Design the plate that closes a small capstan frame. The datum is the capstan's axis and the plane of the bars' ends; +x points to the robot's main axis, 73 mm away.

- Two bars, 28.6 × 9.5 mm, end on the plane, centred at (-4.7, ±25.25). Each has an M4 hole at x = -11.7 and a pressed 3 mm dowel at x = 2.3, standing 5 mm out.
- The capstan's flanged bearing is 12.7 mm outside and 4.76 mm wide, with a 13.9 × 1.14 mm flange on the capstan's side. It takes up to 190 N sideways, and the shaft's end reaches 5.5 mm past the plane.
- A carrier of 62.5 mm radius turns about the main axis at this height.
- Another turning part sweeps across, 7.2 mm above the plane.
- Two cable ties fasten to the outer edge at y = ±12.7, with M3 screws.

300 a year; indoor air.

Moving parts pass on two sides, so clearance shapes this plate. It is 6.35 mm thick, which leaves 0.85 mm under the part that sweeps over it. Its inner edge stands 9.6 mm from the capstan, 63.4 mm from the main axis, and so clears the carrier by 0.9 mm. For the same reason the M4 heads are sunk 4.2 mm, with 2.15 mm of metal left under them.

It is milled from 6061 plate as a plain 28.6 × 60 mm rectangle that matches the bars. The bearing seat and dowel holes share one set-up, because together they align the capstan with the bearing at its other end. The seat is 12.69 mm for a light press, with the flange recessed. The dowel holes are 3.02 mm and go through, so the plate lifts off the bars.

Two M3 holes, 7 mm deep, enter the outer edge at half thickness for the ties.

The part in FreeCAD (millimetres):

```python
"""End plate."""

import FreeCAD as App
import Part
from FreeCAD import Vector

PITCH = {2.5: 0.45, 3: 0.5, 4: 0.7, 5: 0.8}
CLEAR = {2.5: 2.9, 3: 3.4, 4: 4.5, 5: 5.5}
COUNTERBORE = {3: (6, 3.2), 4: (7.5, 4.2)}
TIGHT = 0.02
END_PLAY = 0.25
DOWEL_D = 3
DOWEL_FREE = DOWEL_D + TIGHT
LEAD_IN = 0.3
CAPSTAN_BEARING = (6.35, 12.7, 4.76, 8.3, 10.9)  # FR188
PIVOT_BEARING = (6.35, 15.875, 4.98, 9.3, 13)  # FR4
LIPS = {CAPSTAN_BEARING: (13.9, 1.14, 15), PIVOT_BEARING: (17.5, 1.07, 18.5)}  # flanges: across, thick, their recess
SEAT_PRESS = 0.01
FLOATING_SEAT_D = CAPSTAN_BEARING[1] + 0.02  # the outer ring slides in it
END_PLATE_T = 6.35
FRAME_FACE, FRAME_W, BAR_T, BAR_W = -92, 60, 9.5, 28.6
CAPSTAN_AT = (-73, 0)
BAR_CENTRES = [(FRAME_FACE + BAR_W / 2, side * (FRAME_W - BAR_T) / 2) for side in (1, -1)]
BAR_PITCH = 7  # a screw on one side of the bar's middle, a dowel on the other
TIE_HOLES_Y = (12.7, -12.7)


def at(z, point=(0, 0)):
    return App.Placement(Vector(*point, z), App.Rotation())


def on(z, points=((0, 0),)):
    """Places on a face that looks up."""
    return [at(z, p) for p in points]


def under(z, points=((0, 0),)):
    """Places on a face that looks down."""
    return [App.Placement(Vector(*p, z), App.Rotation(Vector(1, 0, 0), 180)) for p in points]


def moved(place, points):
    return [tuple(place.multVec(Vector(*p, 0)))[:2] for p in points]


def drill(places, d, depth):
    tool = Part.makeCylinder(d / 2, depth, Vector(0, 0, -depth))
    return [tool.transformed(p.toMatrix()) for p in places]


def tap(places, d, depth, through=False):
    tools = drill(places, d, depth)
    if not through:
        tools += drill(places, round(d - PITCH[d], 2), depth + 3 * PITCH[d])
    return tools


def counterbore(places, d, depth):
    return drill(places, CLEAR[d], depth) + drill(places, *COUNTERBORE[d])


def bore(places, d, depth):
    cone = Part.makeCone(d / 2, d / 2 + LEAD_IN, LEAD_IN, Vector(0, 0, -LEAD_IN))
    return drill(places, d, depth) + [cone.transformed(p.toMatrix()) for p in places]


def bearing_seat(places, depth, sizes=PIVOT_BEARING, floating=False):
    """A light press, up to the flange; a floating bearing slides in, and has the end play under its flange."""
    _, lip_t, recess_d = LIPS[sizes]
    d, play = (FLOATING_SEAT_D, END_PLAY) if floating else (sizes[1] - SEAT_PRESS, 0)
    recess = drill(places, recess_d + 2 * play, lip_t + play)
    return recess + bore([p * at(-lip_t - play) for p in places], d, depth - lip_t - play)


BAR_SCREWS = [(x - BAR_PITCH, y) for x, y in BAR_CENTRES]
BAR_DOWELS = [(x + BAR_PITCH, y) for x, y in BAR_CENTRES]

part = Part.makeBox(BAR_W, FRAME_W, END_PLATE_T, Vector(FRAME_FACE - CAPSTAN_AT[0], -FRAME_W / 2, 0))
local = at(0, (-CAPSTAN_AT[0], 0))
sideways = App.Rotation(Vector(0, 1, 0), -90)
tools = bearing_seat(under(0), END_PLATE_T, CAPSTAN_BEARING)
tools += counterbore(on(END_PLATE_T, moved(local, BAR_SCREWS)), 4, END_PLATE_T)
tools += drill(under(0, moved(local, BAR_DOWELS)), DOWEL_FREE, END_PLATE_T)
tools += tap([local * App.Placement(Vector(FRAME_FACE, y, END_PLATE_T / 2), sideways) for y in TIE_HOLES_Y], 3, 7)
for tool in tools:
    part = part.cut(tool)

result = part.removeSplitter()
Part.show(result)
```
